- Job: protect the leads where they leave the open end of a frame tube on a cargo drone and turn sharply sideways.
- Tube end: 30 × 60 mm outside, 2 mm wall, sawn square. A metal block sits flush inside it, with a central opening of 19 × 33 mm, corners R3. All edges there are as cut.
- Leads: two of 6 mm and one of 2 mm, bending out on a radius of about 19 mm. Lugs 9 mm wide must pass.
- Vibration at 20 to 90 Hz for the aircraft's whole life; rain, dust, -10 to 50 °C.
- No pull on the part beyond the leads' own spring.
- 800 a year.

The leads must rest on something soft, not on a sawn aluminium edge that shakes at up to 90 Hz. A flat piece of 3 mm EPDM glued to the end face does that. EPDM stands weather, and a flat shape can be laser cut without a tool.

The window is 16 × 26 mm with R4 corners. It is smaller than the block's opening by 1.5 mm at each side and 3.5 mm above and below, so the rubber stands proud of the metal all round. The two thick leads lie one over the other in about 12 mm, and a 9 mm lug still passes.

Outside it measures 28 × 44 mm. That leaves 3 mm of block beside the opening for glue, and covers the gap between block and tube wall at the sides. It stays 1 mm inside the tube's side faces, so nothing catches on it.

The part in OpenSCAD (millimetres):

```openscad
// Lead guide.

$fn = 96;

eps = 0.01;

lead_guide = [28, 44, 3];  // keeps the leads off the sawn end of each rail
lead_guide_way = [16, 26];

module rounded(size, radius) {
    offset(r = radius)
        square([size[0] - 2 * radius, size[1] - 2 * radius], center = true);
}

// A rectangle of sheet with round corners.
module pad(size, radius) {
    linear_extrude(height = size[2])
        rounded(size, radius);
}

difference() {
    pad(lead_guide, 3);
    translate([0, 0, -eps])
        linear_extrude(height = lead_guide[2] + 2 * eps)
            rounded(lead_guide_way, 4);
}
```
